The ring holds a window in a vacuum chamber's door and earths the screen in front of it. Depths count from the door's outer face. The door has an M110 × 1 internal thread in a recess 6.5 mm deep. A glass disc, 92 × 6.5 ± 0.2, lies in it flush with the face, on an O-ring and ledge that take the atmosphere's load. Over the glass come a sponge washer, 2 thick when free, which works between 20 and 45% squeeze, and a screening disc of 92 × 1 with a conductive rim. The clear view is 80. The ring must press the sponge, touch the screen's rim all round and meet bare metal of the door. When the door is thrown open, the ring's face lands on a 2 mm rubber pad. It is wiped with alcohol. Yearly need: 120.

A good earth contact has to come from metal on metal, not from the glass's thickness. The ring therefore screws down until its flange, 120 across, bottoms on the door, and the sponge takes up the tolerances. It is turned from 6061 tube and hard anodised, with the lands on screen and door left bare.

The inner shoulder lies 2.35 above the door's face: 1 for the screen and 1.35 for the sponge. That squeezes the sponge 32%, and between 22 and 43% over the glass's tolerance.

The threaded skirt is 6 long, 0.5 short of the recess's floor, so the flange always lands first. A relief of 1.6 above the thread lets it run home. Inside, the skirt is 92.6, clear of the glass. The face stands 5 proud. Its bore of 80 opens with a wide chamfer for a better view from the side.

The part in CadQuery (millimetres):

```python
"""Window ring. Origin: its face on the door."""

import cadquery as cq

WINDOW_D, RING_D, RING_PROUD, RING_CHAMFER = 80, 120, 5, 3
GLASS_D = 92
MESH_T = 1
CUSHION_ROOM = 1.35
RING_SHOULDER = CUSHION_ROOM + MESH_T
RING_THREAD, RING_SKIRT, RING_RELIEF = 110, 6, 1.6  # M110 x 1, run down onto its land with a strap wrench while a vacuum seats the glass


bore, pocket, thread, r = WINDOW_D / 2, GLASS_D / 2 + 0.3, RING_THREAD / 2, RING_D / 2
ring = (
    cq.Workplane("XZ")
    .polyline([
        (bore, RING_SHOULDER),
        (pocket, RING_SHOULDER),
        (pocket, -RING_SKIRT),
        (thread - 0.7, -RING_SKIRT),
        (thread, 0.7 - RING_SKIRT),
        (thread, -RING_RELIEF),
        (thread - 0.8, -RING_RELIEF),
        (thread - 0.8, 0),
        (r, 0),
        (r, RING_PROUD - 0.8),
        (r - 0.8, RING_PROUD),
        (bore + RING_CHAMFER, RING_PROUD),
        (bore, RING_SHOULDER + 0.4),
    ])
    .close()
    .revolve(360, (0, 0, 0), (0, 1, 0))
)

result = ring
```
